The dust room in a robot vacuum's drawer needs a lid that also holds the filter and leads clean air to the fan. Datum: hinge axis, sizes in mm.

- Two hinge pins, 2 across, sit in knuckles 8.4 wide, centred 64.5 either side of the middle.
- The room's rim is 0.6 below the axis, 163 wide and 51 front to back, and meets a 1 thick foam seal on the lid.
- The drawer's top is 23 above the axis.
- The filter is 98 by 40 and 7 thick, on a 2 sponge and a fine mesh. It lifts out from above, under its own cover.
- Clean air leaves forward to a gasket 4 ahead of the axis, through an opening 86 wide, from 11 to 20 above it.
- Behind, a fixed plate has an edge 60.5 back, its underside 21.2 up, for holding the lid shut. A finger notch 20.2 wide runs further back through its middle.
- It opens by 90° or more, by hand, once the drawer is out of the robot. When running, it is shut and under 5,000 Pa of suction.

Suction helps here: 5,000 Pa over roughly 7,000 mm² pulls the lid down with about 35 N, so the catch only has to hold it, with its seal squeezed, while the fan is off. That catch is a springy arm moulded in one piece with the lid, with a finger bar and two ears that hook 0.9 mm under the plate's edge. It flexes at every emptying, which is why I choose polycarbonate.

The filter drops into a well whose floor is a grid of twelve openings. The floor is 1.5 mm above the hinge axis, so the stack ends just below the outlet and clean air passes over it and forward. The outlet, split by a middle bar, is formed by a mould slide from the front.

Pairs of cheeks straddle each knuckle with 0.2 mm a side. Their 2.2 mm holes are drilled in line after moulding, so the lid turns freely on the pins.

The model, in build123d:

```python
"""Dust lid. The hinge axis runs along x at y = 61.5, z = 47; forward is -y and up is +z."""

from functools import cache
from math import acos, atan2, cos, hypot, pi, sin, tan
from build123d import *

SIDES = (-1, 1)  # L, R
DRAFT = 0.6
THIN_COVE = 0.8
BIN_X, BIN_Y, BIN_R, BIN_CORNER, BIN_SEAM, BIN_TOP, BIN_WALL = 104.6, 66.5, 158.6, (76, 86), 47, 70, 1.8
DUST = ((84, 60), (70, 118, 34))  # plan of the dust room: a point on its side, and its rear corner with the radius
NOSE = (53, 57.5, 49)
OUTLET = (43, 58, 67)
HINGE_X, HINGE_Y = 64.5, 61.5
LID_Z = BIN_SEAM + 0.05
CLIP_Y = 121
CLIP_Z = 55
CLIP_HALF = 9.5
CLIP_EAR = 12.3
FILTER, FILTER_FLOOR = (49, 69.5, 110), 48.5


def outline(*corners):
    """A face through (x, y) corners; a third number rounds that corner."""
    ends, edges = [], []
    for before, (x, y, *r), after in zip(corners[-1:] + corners[:-1], corners, corners[1:] + corners[:1]):
        p = Vector(x, y)
        if not r or not r[0]:
            ends.append((p, p))
            continue
        u, v = ((Vector(*q[:2]) - p).normalized() for q in (before, after))
        half = acos(u.dot(v)) / 2
        ends.append((p + u * (r[0] / tan(half)), p + v * (r[0] / tan(half))))
        edges.append(Edge.make_three_point_arc(ends[-1][0], p + (u + v).normalized() * (r[0] / sin(half) - r[0]), ends[-1][1]))
    edges += [Edge.make_line(a[1], b[0]) for a, b in zip(ends, ends[1:] + ends[:1]) if (a[1] - b[0]).length > 1e-6]
    return facing_up(Face(Wire(edges)))


def facing_up(face):
    return face if face.normal_at().Z > 0 else -face


def rect(x0, x1, y0, y1, r=0):
    return outline((x0, y0, r), (x1, y0, r), (x1, y1, r), (x0, y1, r))


def patch(w, h, at=(0, 0), r=0):
    return rect(at[0] - w / 2, at[0] + w / 2, at[1] - h / 2, at[1] + h / 2, r)


def disc(d, at=(0, 0)):
    return Face(Wire.make_circle(d / 2, Plane(origin=(*at, 0))))


def hull(*circles):
    """The taut outline round (x, y, r) circles, listed anticlockwise."""
    pairs = list(zip(circles, circles[1:] + circles[:1]))
    out = [atan2(b[1] - a[1], b[0] - a[0]) - acos((a[2] - b[2]) / hypot(b[0] - a[0], b[1] - a[1])) for a, b in pairs]
    on = lambda c, t: (c[0] + c[2] * cos(t), c[1] + c[2] * sin(t))
    edges = []
    for k, (a, b) in enumerate(pairs):
        middle = out[k - 1] + (out[k] - out[k - 1]) % (2 * pi) / 2
        edges += [Edge.make_three_point_arc(on(a, out[k - 1]), on(a, middle), on(a, out[k])), Edge.make_line(on(a, out[k]), on(b, out[k]))]
    return facing_up(Face(Wire(edges)))


def both(*half):
    """An outline that is symmetric about x = 0, from the corners of its +x half."""
    return outline(*half, *[(-x, *rest) for x, *rest in half[::-1]])


def one(shape):
    return facing_up(max(shape.faces(), key=lambda f: f.area))


def inset(face, by):
    return facing_up(Face(face.outer_wire().offset_2d(-by, kind=Kind.INTERSECTION)))


def prism(face, z0, z1, draft=DRAFT, on=Plane.XY):
    """The face extruded from z0 to z1 of a plane, narrowing toward z1 by the draft."""
    solid = Solid.extrude(Pos(0, 0, z0) * one(face), (0, 0, z1 - z0))
    if draft:
        walls = [f for f in solid.faces() if abs(f.normal_at().Z) < 0.5]
        solid = solid.draft(walls, Plane(origin=(0, 0, z0), z_dir=(0, 0, z1 - z0)), draft)
    return solid.moved(on.location)


def listed(faces):
    return faces if isinstance(faces, list) else [faces]


def rise(faces, z0, z1, draft=DRAFT, on=Plane.XY):
    add([prism(f, z0, z1, draft, on) for f in listed(faces)])


def sink(faces, z0, z1, draft=DRAFT, on=Plane.XY):
    cut([prism(f, z0, z1, draft, on) for f in listed(faces)])


def cut(solids):
    add(solids, mode=Mode.SUBTRACT)


def sharp_edges(solid, inside=True):
    """The edges at which two faces meet in an inside corner, or else in an outside one."""
    first, found = {}, []
    for face in solid.faces():
        for edge in face.edges():
            if edge in first and edge.length > 0.01:
                a, b = (f.normal_at(edge @ 0.5) for f in (face, first[edge]))
                if a.get_angle(b) > 30 and (a.cross(b).dot(edge % 0.5) < 0) == inside:
                    found.append(edge)
            first[edge] = face
    return found


def softened(room, r, where=lambda p: True):
    """A room with its edges rounded: cut from a piece, it leaves round inside corners."""
    return room.fillet(r, [e for e in sharp_edges(room, inside=False) if where(e @ 0.5)])


SIDE = Plane.YZ  # sketches in (y, z), extruded along x
END = Plane(origin=(0, 0, 0), x_dir=(0, 0, 1), z_dir=(0, 1, 0))  # sketches in (z, x), extruded along y


def bin_plan():
    return one(both((BIN_CORNER[0], BIN_Y), (BIN_X, BIN_CORNER[1]), (BIN_X, 170)) & disc(2 * BIN_R))


def dust_plan(grow=0):
    (x0, y0), (x1, y1, r) = DUST
    return both((x0 + 2.4 + grow, y0 - 10), (x1 + 0.8 * grow, y1 + grow, r + grow))


def lid_plan():
    return one(inset(bin_plan(), 0.2) & dust_plan(-0.2))


def hinge_bore(side, d):
    return prism(disc(d, (HINGE_Y, BIN_SEAM)), side * (HINGE_X - 8), side * (HINGE_X + 8), 0, SIDE)


TANK_TOP = BIN_TOP - BIN_WALL


def filter_plan(grow=0):
    x, y0, y1 = FILTER
    return rect(-x - grow, x + grow, y0 - grow, y1 + grow, 3 + grow)


def grips(grow=0):
    return [rect(s * (FILTER[0] - 1), s * (62.5 + grow), 76 - grow, 103 + grow, 1) for s in SIDES]


@cache
def make_dust_lid(drilled=True):
    plan, z0 = lid_plan(), LID_Z
    nose = rect(-NOSE[0], NOSE[0], NOSE[1], BIN_Y + 1.5, 2.5)
    tunnel = prism(rect(-OUTLET[0] - 1.6, OUTLET[0] + 1.6, 50, 72), BIN_TOP, OUTLET[1] - 1.6)
    rooms = [prism(inset(plan, 1.6), z0 - 0.1, TANK_TOP, 0.5) - prism(filter_plan(2.4), TANK_TOP + 1, z0 - 1, 0.5) - [prism(g, BIN_TOP, 62.4) for g in grips(1.6)],
             prism(rect(1.7 - NOSE[0], NOSE[0] - 1.7, NOSE[1] + 1.7, BIN_Y, 1), NOSE[2] - 0.1, TANK_TOP, 0.5) - tunnel]
    with BuildPart() as lid:
        rise(plan, z0, BIN_TOP, 0.5)
        rise(one(nose + rect(-NOSE[0], NOSE[0], BIN_Y - 2, BIN_Y + 1.5)), NOSE[2], BIN_TOP, 0.5)
        cut([softened(room, THIN_COVE, lambda p: p.Z > NOSE[2]) for room in rooms])
        # filter well with its grid, and the divided air outlet
        cut(softened(prism(filter_plan(), FILTER_FLOOR, BIN_TOP + 1, -0.5), THIN_COVE, lambda p: p.Z < BIN_TOP))
        sink(filter_plan(1.4), BIN_TOP + 1, BIN_TOP - 1.6, 0)
        sink([patch(13.8, 17, (15.6 * i, 89.75 + 9.4 * j), 1) for i in (-2.5, -1.5, -0.5, 0.5, 1.5, 2.5) for j in SIDES], z0 - 1, FILTER_FLOOR + 1, 0)
        cut([softened(prism(rect(s * (FILTER[0] + 1.9), s * 62.5, 76, 103, 1), BIN_TOP + 1, 64), THIN_COVE, lambda p: p.Z < BIN_TOP) for s in SIDES])
        sink([rect(s * FILTER[0], s * 55, 76, 103) for s in SIDES], BIN_TOP + 1, BIN_TOP - 1.6, 0)
        sink([rect(OUTLET[1], OUTLET[2], s * 0.7, s * OUTLET[0], 0.8) for s in SIDES], NOSE[1] - 1, FILTER[1] + 1, DRAFT, END)
        # the clip, a springy arm with a finger bar and two ears, and the hinge cheeks
        y, z, top = CLIP_Y, CLIP_Z, BIN_TOP - 0.5
        arm = outline((116.5, z - 1.5), (y + 1.35, z - 1.5, 1), (y + 1.6, top - 1), (y + 0.25, top - 1), (y, z, 0.6), (116.5, z))
        add(prism(arm, -10, 10, 0, SIDE) & prism(rect(-6.5, 6.5, 110, 130), BIN_TOP, 50, 1))
        rise(rect(y + 0.6, y + 3.2, top - 2.6, top, 1), -CLIP_HALF, CLIP_HALF, 0, SIDE)
        rise(outline((y + 0.6, TANK_TOP - 2.6), (y + 1.2, TANK_TOP - 2.6), (y + 1.9, TANK_TOP - 0.6), (y + 1.9, TANK_TOP - 0.05), (y + 0.6, TANK_TOP - 0.05)), -CLIP_EAR, CLIP_EAR, 0, SIDE)
        cheek = one(hull((HINGE_Y, BIN_SEAM, 4), (BIN_Y - 1.3, 54.5, 1.2)) + rect(BIN_Y - 2.5, BIN_Y + 1, BIN_SEAM + 0.5, 55.7))
        for x in (s * HINGE_X + t * 5.45 for s in SIDES for t in SIDES):
            add([prism(cheek, x - 2, x + 2, 0, SIDE) & prism(rect(x - 1.05, x + 1.05, 50, 70), z0 + 0.65, z) for z in (40, 60)])
        if drilled:
            cut([hinge_bore(s, 2.2) for s in SIDES])
    return lid.part


result = make_dust_lid()
```
